A clamp on a small indexing head is worked by hand through this rod. It joins the hub of the clamp screw to a hand knob.

- Hub end: a 4.5 mm socket, its bottom 0.8 mm from the screw's axis and its mouth 5.2 mm from it, measured along the rod. Beyond the bottom is an M3 thread, 4.8 mm deep.
- The socket points outwards and 29° above the horizontal; the screw's axis is vertical.
- Knob end: an M4 thread, 7 mm deep, in a knob 10 mm long.
- The middle of the knob must be at least 28 mm from the screw's axis, measured level.
- Push: 50 N sideways on the knob, many times a day, in either direction.
- It must not work loose when the clamp is freed.
- Oil and chips around it; 100 a year.

The rod is a small cantilever, so the root decides it. From mid-knob to the socket's mouth is 27.3 mm, and 50 N there gives 1,365 N mm. On the 4.45 mm end that is 158 MPa, comfortable for pre-hardened 42CrMo4. If the M3 thread took the bending at its 2.3 mm relief, it would see about 1,300 MPa. So the plain end fills the socket and the thread only draws it home.

That end is 0.05 mm under the socket's size, which leaves room for retaining compound to stop it unscrewing. The visible rod is 4.5 mm.

From socket bottom to knob face is 26.7 mm. The middle of the knob then lies 32.5 mm out along the slope, or 28.4 mm level. The M4 thread is 6.5 mm long, so the knob seats on the shoulder before the thread runs out. Everything is turned from bar.

The model, in FreeCAD:

```python
"""Lever; z = 0 is the shoulder at the knob's face, and z runs towards the hub."""

import FreeCAD as App
import Part
from FreeCAD import Vector

EDGE = 0.3  # edge break
BOND_GAP = 0.05  # for retaining compound
PITCH = {3: 0.5, 4: 0.7, 5: 0.8, 6: 1, 13: 0.75}
HUB_TAP = (3, 4.8, 5.6)
KNOB_TAP = (4, 7, 8.2)
LEVER_D = 4.5
LEVER_L = 27.5
SOCKET_END, SOCKET_MOUTH = 0.8, 6  # ends of the thinner length, from the screw's axis; it stops 0.8 outside the socket
LEVER_THREAD_L, HUB_THREAD_L = 6.5, 4
ROD_L = LEVER_L - SOCKET_END


def turned(outline):
    """An outline of (radius, z), closed to the axis and revolved."""
    points = [(0, outline[0][1]), *outline, (0, outline[-1][1])]
    points.append(points[0])
    profile = Part.Face(Part.makePolygon([Vector(r, 0, z) for r, z in points]))
    return profile.revolve(Vector(0, 0, 0), Vector(0, 0, 1), 360)


def land(d, start, end, first=EDGE, last=EDGE):
    """Outline of one diameter, with a chamfer at its first and last edge."""
    r = d / 2
    return list(dict.fromkeys([(r - first, start), (r, start + first), (r, end - last), (r - last, end)]))


def stud(d, length):
    """Outline of a thread under a shoulder at z = 0, with its lead-in and relief."""
    depth, relief = 0.7 * PITCH[d], 2 * PITCH[d]
    return land(d, -length, -relief, depth, 0) + [(d / 2 - depth, -relief), (d / 2 - depth, 0)]


LEVER_OUTLINE = (land(LEVER_D, 0, LEVER_L - SOCKET_MOUTH - 0.5, 0, 0)
                 + land(LEVER_D - BOND_GAP, LEVER_L - SOCKET_MOUTH, ROD_L, 0, 0.1))

hub_end = [(r, ROD_L - z) for r, z in reversed(stud(HUB_TAP[0], HUB_THREAD_L))]

result = turned(stud(KNOB_TAP[0], LEVER_THREAD_L) + LEVER_OUTLINE + hub_end)
Part.show(result)
```
